Four motor-driver chips on a small drone's power board run hot one at a time. I need a part that shares their heat and passes some to the cooling air.

Measure x from the body's centreline, y aft, and heights down from the underside of the plastic floor above. The board's top face is 4.5 mm down. Thermal pads, 7 x 5 mm and 2 mm thick, lie on the chips at x ±8.5, y -4.6 and 15. The floor has windows over x ±10, from y -3.5 to 11.5 and from 15.5 to 30.5.

Keep clear of the floor's bosses, up to 3.8 mm across, at (±14.5, 3), (±14.5, 25) and (±13, -14); of soldered wires from x ±15.7 outward; and of the battery plug, which ends at y -12. Air reaches 40 °C. 300,000 a year.

The part has to carry heat sideways between chips nearly 20 mm apart, so it is a flat aluminium plate, 5052-H32, blanked from strip in one stroke and tumbled. No bends or holes are needed.

It is 2 mm thick. From the front to the rear pads it conducts with 0.0196 / (138 x 0.0296 x 0.002) = 2.4 K per watt, and a little more for the notches. With the 2 mm pads it fills 4 of the 4.5 mm, so a chip taller than 0.5 mm squeezes its pad.

The outline is 29.6 x 31.5 mm. It covers every pad with at least 2.8 mm to spare and stops 0.9 mm short of the soldered wires. A notch in each side, 2.4 mm deep and 4.2 wide, passes the middle bosses with 0.2 mm of air.

The plate is bonded to the floor round the windows, where strips up to 4.8 mm wide remain at the sides. Its underside stands 2.5 mm over the board and gives heat to the air between them.

CAD program (OpenSCAD, mm):

```openscad
// Heat spreader.
// Evens out the motor drivers' heat and gives a part of it to the cooling air.
// Here z runs up from the plate's underside; the floor's underside is at z = 2.

$fn = 96;

BOSS_D = 3.6;
DRIVER_SCREWS = [[14.5, 3], [14.5, 25], [13, -14]];  // the last one stands beside the battery plug
SPREADER = [14.8, -10.5, 21];  // half width, front, back
SPREADER_T = 2;

function whole(half) = concat(half, [
    for (k = [len(half) - 1 : -1 : 0]) [-half[k][0], half[k][1], half[k][2]]
]);

function spot(p) = [p[0], p[1]];
function unit(v) = v / norm(v);

// A closed outline of [x, y, rounding] points with square corners.
module outline(points) {
    n = len(points);
    steps = $fn / 4;
    polygon([
        for (k = [0 : n - 1])
            let (
                corner = spot(points[k]),
                r = points[k][2],
                back = unit(spot(points[(k + n - 1) % n]) - corner),
                on = unit(spot(points[(k + 1) % n]) - corner),
                centre = corner + r * (back + on)
            )
            for (i = [0 : steps])
                let (a = 90 * i / steps)
                centre - r * (cos(a) * on + sin(a) * back)
    ]);
}

module spreader_plan() {
    half = SPREADER[0];
    front = SPREADER[1];
    back = SPREADER[2];
    x = DRIVER_SCREWS[0][0];
    y = DRIVER_SCREWS[0][1];
    reach = BOSS_D / 2 + 0.3;

    outline(whole([
        [half, front, 2],
        [half, y - reach, 1],
        [x - reach, y - reach, 1],
        [x - reach, y + reach, 1],
        [half, y + reach, 1],
        [half, back, 2]
    ]));
}

module heat_spreader() {
    linear_extrude(height = SPREADER_T)
        spreader_plan();
}

heat_spreader();
```
